Inside a serving robot's base a level platform carries the electronics and takes the thrust of the wheel springs from below. It rests on four M6 posts at (±192, ±86) from the centre, and pedestals for the mast are clamped on top at the same screws. Springs push up at (±129, 32) with 86 N each, 120 N at full travel; dampers hang by two M5 screws each, 6.5 mm either side of x = ±129, at y = 155. Inside each spring an M6 screw holds a rubber stop under the platform. At the end of the travel stop and spring together push with up to 270 N, when one wheel bears its whole side of the loaded robot. On top sit a 160 × 100 mm board at (0, 125), two of 76 × 110 mm at (±122, 0), a computer screwed at (±61, -120 ± 35), and twelve M4 pillars for the covers; a camera bracket and a service panel are held by M4 screws at (±18, -197) and (±58, 211). Six 3.5 mm screws go down through the platform into the skirt at (±221, ±45) and (±85, 225), and a driver must reach two screws below it at (±70, -225). Cables and cooling air come up from below, and water that runs down inside the mast at x = ±212 must get out. The surrounding shell leaves 472 × 486 mm. Aim for less than 3 kg; 2,000 a year.

The platform is large but lightly loaded, and it needs many threads. In 4 mm 5052 aluminium it weighs less than 2.5 kg; steel of that thickness would weigh nearly three times as much. Four millimetres also gives eight turns to the boards' M3 spacers and over five to the M4 screws, so neither needs nuts.

It is laser-cut flat, tapped and powder-coated. The outline follows the shell about 2 mm inside it. Each spring and its stop push some 83 mm from the nearest post, and 63 mm inside the line between two posts. There 270 N bends a strip as wide as those posts stand apart, 172 mm, with 17,000 N mm. That makes 37 MPa, and 5052-H32 yields at 160 MPa or more, so no rib is needed. The mast's pedestals share the posts' screws, so their load goes into the posts close by.

Four 26 mm holes take cable grommets. Eight slots of 50 × 6 mm at the front let air up. An 8 mm drain on each side of the axle line, at (±212, ±30), lets water from the mast drip through. Two 9 mm holes let a driver reach screws below.

The part in build123d (millimetres):

```python
"""Deck."""

import math
from build123d import *

SIDES = (-1, 1)


def four(x, y, about=(0, 0)):
    return [(about[0] + i * x, about[1] + j * y) for j in SIDES for i in SIDES]


def pair(x, y):
    return [(-x, y), (x, y)]


CLEAR = {3: 3.4, 3.5: 3.9, 4: 4.5, 5: 5.5, 6: 6.6}  # ISO 273 medium
BASE_W, BASE_D = 486, 500
CORNER_R, FRONT_R, FLANK_R = 105, 900, 1500
DECK_Z = 154
WAIST = 4
DECK_T = 4
DECK_TOP = DECK_Z + DECK_T
POST_X = 192
POST_Y = 86
POSTS = four(POST_X, POST_Y)
SHELL_PILLARS = pair(182, -183) + pair(204, -112) + pair(204, 112) + pair(182, 183)
COVER_PILLARS = four(32, 66)
DRAIN_D, DRAINS = 8, four(212, 30)  # under the hollow uprights and over the wheel openings: they drip onto the floor
SKIRT_PILLARS = pair(70, -225)
SKIRT_BOSSES = four(221, 45) + pair(85, 225)
ARM_X = 129
ARM_Z = 83
SPRING_Y = 32
LUG_H = 20
LUG_THROAT = 9
LUG_BACK = 21
LUG_HOLES = pair(6.5, -(LUG_THROAT + LUG_BACK) / 2)
LOW_EYE, HIGH_EYE = (88, ARM_Z - LUG_H / 2), (140, DECK_Z - LUG_H / 2)  # y and z of the damper's ends
CAMERA_FOOT_HOLES = pair(18, -197)
PANEL_FOOT_HOLES = pair(58, 211)
COMPUTER_Y = -120
COMPUTER_HOLES = four(61, 35, (0, COMPUTER_Y))
BOARD_EDGE = 5
SPACER_L = 8
POWER_BOARD = (160, 100)
DRIVER_BOARD = (76, 110)
POWER_AT = Location((0, 125, DECK_TOP + SPACER_L))
DRIVERS_AT = [Location((s * 122, 0, DECK_TOP + SPACER_L), (0, 0, 90 - 90 * s)) for s in SIDES]
GROMMET_D = 26
GROMMETS = pair(62, 0) + [(-95, -80), (15, 195)]


def holes(spots, d, start, end, plane=Plane.XY):
    """Plain holes in the part that is being built."""
    add([Solid.make_cylinder(d / 2, end - start, Plane(plane.from_local_coords((*p, start)), z_dir=plane.z_dir)) for p in spots], mode=Mode.SUBTRACT)


def placed(spots, *frames):
    """Where a pattern of holes falls in each of the frames."""
    return [tuple((at * Pos(*p)).position)[:2] for at in frames for p in spots]


def board_holes(size, at=Location()):
    return placed(four(size[0] / 2 - BOARD_EDGE, size[1] / 2 - BOARD_EDGE), at)


DECK_SPACERS = board_holes(POWER_BOARD, POWER_AT) + [p for at in DRIVERS_AT for p in board_holes(DRIVER_BOARD, at)]
LUGS_AT = [Location((s * ARM_X, *eye), (0, 0, turn)) for eye, turn in ((LOW_EYE, 0), (HIGH_EYE, 180)) for s in SIDES]
LUG_SCREWS = placed(LUG_HOLES, *LUGS_AT[2:])
DECK_TAPS = {3: DECK_SPACERS, 4: SHELL_PILLARS + COVER_PILLARS + COMPUTER_HOLES + CAMERA_FOOT_HOLES + PANEL_FOOT_HOLES}


def base_plan(inset, nose=0):
    """The base from above: four gently bowed sides and four round corners."""
    flank = Vector(BASE_W / 2 - FLANK_R, 0)
    right = []
    for way, half in ((-1, BASE_D / 2 + nose), (1, BASE_D / 2)):
        end = Vector(0, way * (half - FRONT_R))
        a, b, c = FLANK_R - CORNER_R, FRONT_R - CORNER_R, (end - flank).length
        swing = math.degrees(math.acos((a * a + c * c - b * b) / (2 * a * c)))
        centre = flank + (end - flank).normalized().rotate(Axis.Z, way * swing) * a
        u, v = (centre - end).normalized(), (centre - flank).normalized()
        right += [centre + w * (CORNER_R - inset) for w in (u, (u + v).normalized(), v)][::-way]
    right.insert(3, Vector(BASE_W / 2 - inset, 0))
    ring = right + [Vector(0, BASE_D / 2 - inset)] + [Vector(-p.X, p.Y) for p in right[::-1]] + [Vector(0, inset - nose - BASE_D / 2), right[0]]
    return Face(Wire([Edge.make_three_point_arc(*ring[k:k + 3]) for k in range(0, 16, 2)]))


with BuildPart() as deck:
    with BuildSketch():
        add(base_plan(WAIST + 5))
        with Locations(pair(135, -150)):  # cooling air comes up through these
            with GridLocations(12, 0, 4, 1):
                SlotOverall(50, 6, rotation=90, mode=Mode.SUBTRACT)
    extrude(amount=DECK_T)
    holes(POSTS + pair(ARM_X, SPRING_Y), CLEAR[6], 0, DECK_T)
    holes(SKIRT_PILLARS, 9, 0, DECK_T)  # a driver reaches two screws below through these
    holes(SKIRT_BOSSES, CLEAR[4], 0, DECK_T)
    holes(LUG_SCREWS, CLEAR[5], 0, DECK_T)
    holes(GROMMETS, GROMMET_D, 0, DECK_T)
    holes(DRAINS, DRAIN_D, 0, DECK_T)
    for d, spots in DECK_TAPS.items():
        holes(spots, d, 0, DECK_T)

result = deck.part
```
